Plastic side panels on an outdoor robot are held off the chassis by these supports, three to a side, 480 a year. Each stands on a flat steel face, and the panel's inner face lies 45.4 mm out from it. The panel's wall is 5 mm thick. It is held by an M6 × 16 screw under a washer 25 mm across and 2 mm thick. At two of the three places the panel must slide up to 4 mm along the robot as it warms, in slots 11 mm wide, with the screw fully tight. Someone leaning on the panel may load one support with 300 N across its axis.

Tightening the screw must not clamp the plastic. I therefore end the support in a 10 mm spigot that passes through the panel and stands 5.9 mm proud of the shoulder. The washer seats on steel, and the 5 mm wall keeps 0.9 mm of play to slide in.

The body is 22 mm across, so its shoulder is wide enough to bear on the panel on both sides of an 11 mm slot. The panel pushes on the spigot, with the middle of its wall 47.9 mm from the foot. There, 300 N × 47.9 mm bends the 22 mm body with about 14 MPa.

It is turned from S235 bar, which welds easily to the chassis, and parted off. The M6 thread is 18 mm deep; the screw uses 14 mm of it. One length serves all six places, fixed or sliding, since only the panel's holes differ.

CAD program (CadQuery, mm):

```python
"""Panel standoff."""

import cadquery as cq

T10 = 9.53
WALL = 5
SKIRT_IN_X = 428
TUBE = 38.1
CHEEK_X = 335
RAIL_X = CHEEK_X + T10
RAIL_OUT = RAIL_X + TUBE
STANDOFF_THREAD = 18
SPIGOT_D = 10
SPIGOT_L = WALL + 0.9


def ring(profile):
    """Revolves a half section (radius, z) about z."""
    return cq.Workplane("XZ").polyline(profile).close().revolve(360, (0, 0), (0, 1))


shoulder, r = SKIRT_IN_X - RAIL_OUT, SPIGOT_D / 2
end = shoulder + SPIGOT_L

result = ring([(2.5, 0), (11, 0), (11, shoulder - 0.5), (10.5, shoulder), (r, shoulder), (r, end - 0.5), (r - 0.5, end), (3, end),
             (3, end - STANDOFF_THREAD), (2.5, end - STANDOFF_THREAD)])
```
